- One of three gears around a central pinion in a robot gearbox; each turns a crank at 600 r/min.
- Pinion: 12 teeth, module 2.5, 20 degrees, shift +0.3; centre distance 52.5 mm; reduction 2.5:1.
- Crank end: involute spline of 15 teeth, module 1.25, 25 degrees, shift +0.2, 20 mm outside. Two circlips, 1.2 mm thick, hold a hub 6.5 mm long.
- The three cranks stand 120 degrees apart and must all point the same way.
- Room: a pocket 88 mm across. From the hub's lower face there are 2 mm below and 10.5 mm above, up to a cover.
- Load: 17.4 N m rated, 87 N m in an emergency stop.
- Play at teeth and spline reaches the output divided by 40. The teeth may add 0.15 arcmin there.
- Greased. 15,000 needed yearly.

The ratio and centre distance give 30 teeth with a shift of -0.3, and a tip diameter of 78.5 mm. Both 12 and 30 divide by three, so one gear fits all three cranks in the same phase.

The emergency load is 87 / 0.0375 = 2.3 kN. On a 9 mm face that is 2,320 / (9 x 2.5) = 103 MPa, or about 310 MPa with a form factor of 3. Case-hardened 16MnCr5 carries this and resists wear. The blank is forged, the spline broached, and the teeth hobbed in time with it.

Backlash is 0.06 mm. At the output this is 0.06 / 37.5 / 40 rad = 0.14 arcmin. To hold it, the flanks are ground after hardening, on an arbor in the spline.

A recess 30 mm across and 2.5 mm deep sinks the upper circlip below the gear's face and leaves the 6.5 mm hub. Of the four web holes, the 7 mm pair clocks the blank for broach and hob.

The part in CadQuery (millimetres):

```python
"""Spur gear."""

import math
import cadquery as cq

EDGE = 0.5  # chamfer of edges and holes
MODULE, PRESSURE_ANGLE = 2.5, 20
GEAR_TEETH = 30
GEAR_SHIFT = -0.3  # the pinion has the opposite shift
GEAR_BACKLASH = 0.06  # the flanks are ground after the quench, true to the spline
GEAR_D = MODULE * (GEAR_TEETH + 2 + 2 * GEAR_SHIFT)
GEAR_W = 9
HUB_D, HUB_DEPTH = 30, 2.5
WEB_CIRCLE, WEB_HOLES = 40, (7, 6)  # two pairs; the larger pair clocks the blank for broach and hob
SPLINE_MODULE, SPLINE_TEETH, SPLINE_SHIFT = 1.25, 15, 0.2
SPLINE_ANGLE = 25  # ISO 4156 has 30 degrees
SPLINE_BORE, SPLINE_MAJOR, SPLINE_PLAY = 17.5, 20.4, 0.02  # in the gear
ROOT_R = 0.8


def polar(radius, angle):
    return cq.Vector(radius * math.cos(math.radians(angle)), radius * math.sin(math.radians(angle)), 0)


WEB_AT = [[polar(WEB_CIRCLE / 2, 90 * k + a) for a in (0, 180)] for k in range(2)]


def through_hole(d, z0, z1, edge=EDGE):
    """The cutter of a through hole with both mouths chamfered."""
    points = [(0, z0), (d / 2 + edge, z0), (d / 2, z0 + edge), (d / 2, z1 - edge), (d / 2 + edge, z1), (0, z1)]
    return cq.Workplane("XZ").polyline(points).close().revolve(360, (0, 0, 0), (0, 1, 0))


def tooth_half_angle(r, module, teeth, angle, shift, backlash):
    """Half the angle that an involute tooth spans at radius r, in degrees."""
    alpha = math.radians(angle)
    roll = math.acos(min(module * teeth / 2 * math.cos(alpha) / r, 1))
    thickness = module * (math.pi / 2 + 2 * shift * math.tan(alpha)) - backlash
    return math.degrees(thickness / (module * teeth) + math.tan(alpha) - alpha - math.tan(roll) + roll)


def toothed(module, teeth, angle, shift, backlash, tip_d, root_d, fillet_h=0):
    """An involute outline with a tooth on +x. Over fillet_h the flank sweeps round into the root."""
    start = root_d / 2 + fillet_h
    flank = [(r, tooth_half_angle(r, module, teeth, angle, shift, backlash)) for r in (start + (tip_d / 2 - start) * k / 4 for k in range(5))]
    foot = min(flank[0][1] + math.degrees(0.85 * fillet_h / start), 170 / teeth)

    def arc(radius, a0, a1):
        return cq.Edge.makeThreePointArc(polar(radius, a0), polar(radius, (a0 + a1) / 2), polar(radius, a1))

    def tooth_side(middle, side):
        """The edges of one side of a tooth, from the root to the tip."""
        edge = cq.Edge.makeSpline([polar(r, middle + side * a) for r, a in flank])
        if not fillet_h:
            return [edge]
        return [cq.Edge.makeTangentArc(edge.startPoint(), edge.tangentAt(0) * -1, polar(root_d / 2, middle + side * foot)), edge]

    edges = []
    for k in range(teeth):
        middle = 360 / teeth * k
        edges += tooth_side(middle, -1)
        edges.append(arc(tip_d / 2, middle - flank[-1][1], middle + flank[-1][1]))
        edges += tooth_side(middle, 1)[::-1]
        edges.append(arc(root_d / 2, middle + foot, middle + 360 / teeth - foot))
    return cq.Workplane("XY").newObject([cq.Wire.assembleEdges(edges)]).toPending()


def hobbed(module, teeth, angle, shift, backlash, tip_d, fillet_h):
    return toothed(module, teeth, angle, shift, backlash, tip_d, module * (teeth - 2.5 + 2 * shift), fillet_h)


def spline_bore():
    return toothed(SPLINE_MODULE, SPLINE_TEETH, SPLINE_ANGLE, SPLINE_SHIFT, -SPLINE_PLAY, SPLINE_MAJOR, SPLINE_BORE)


floor = GEAR_W - HUB_DEPTH
gear = hobbed(MODULE, GEAR_TEETH, PRESSURE_ANGLE, GEAR_SHIFT, GEAR_BACKLASH, GEAR_D, 1.6).extrude(GEAR_W)

# the recess sinks the circlip
recess = (
    cq.Workplane("XZ")
    .moveTo(0, floor)
    .lineTo(HUB_D / 2 - ROOT_R, floor)
    .tangentArcPoint((HUB_D / 2, floor + ROOT_R), relative=False)
    .lineTo(HUB_D / 2, GEAR_W - EDGE)
    .lineTo(HUB_D / 2 + EDGE, GEAR_W)
    .lineTo(0, GEAR_W)
    .close()
    .revolve(360, (0, 0, 0), (0, 1, 0))
)
gear = gear.cut(recess)
gear = gear.cut(through_hole(SPLINE_BORE, 0, floor))
gear = gear.cut(spline_bore().extrude(floor))
for d, places in zip(WEB_HOLES, WEB_AT):
    for place in places:
        gear = gear.cut(through_hole(d, 0, GEAR_W, EDGE / 2).translate(place))

result = gear
```
